Two pivot shafts of a forklift's scissor reach, 34.93 mm in diameter, lie loose in 35 mm holes in the webs of steel tracks and must not wander out sideways. Each shaft ends 0.2 mm proud of the track's outer face and has an M10 thread in its end; one of these parts goes on each end, sees only light side forces and indoor air, and must come off with one spanner. The yearly need is 800.

A plain disc does this job: larger than the hole, and bolted to the shaft's end. It is 52 mm across, so it overlaps the track by 8.5 mm all round, and its 11 mm hole takes the M10 bolt.

Because the shaft stands 0.2 mm proud, the disc clamps against the shaft and not the track. The shaft can still settle sideways a little, but neither end can pass its hole.

Side forces are light, so 4.76 mm of S235 is stiff enough. The disc is laser-cut from sheet; turning it from bar would waste material and time. Tumbling breaks the edges of a whole batch at once, which spares hand grinding, and zinc protects a face that paint would stop from seating flat.

CAD program (CadQuery, mm):

```python
"""Shaft retainer."""

import cadquery as cq

CLEAR = {3: 3.4, 4: 4.5, 5: 5.5, 6: 6.6, 8: 9, 10: 11, 12: 13.5, 16: 17.5}
P5 = 4.76

bore = CLEAR[10]
outside = 52

result = cq.Workplane("XY").circle(outside / 2).circle(bore / 2).extrude(P5)
```
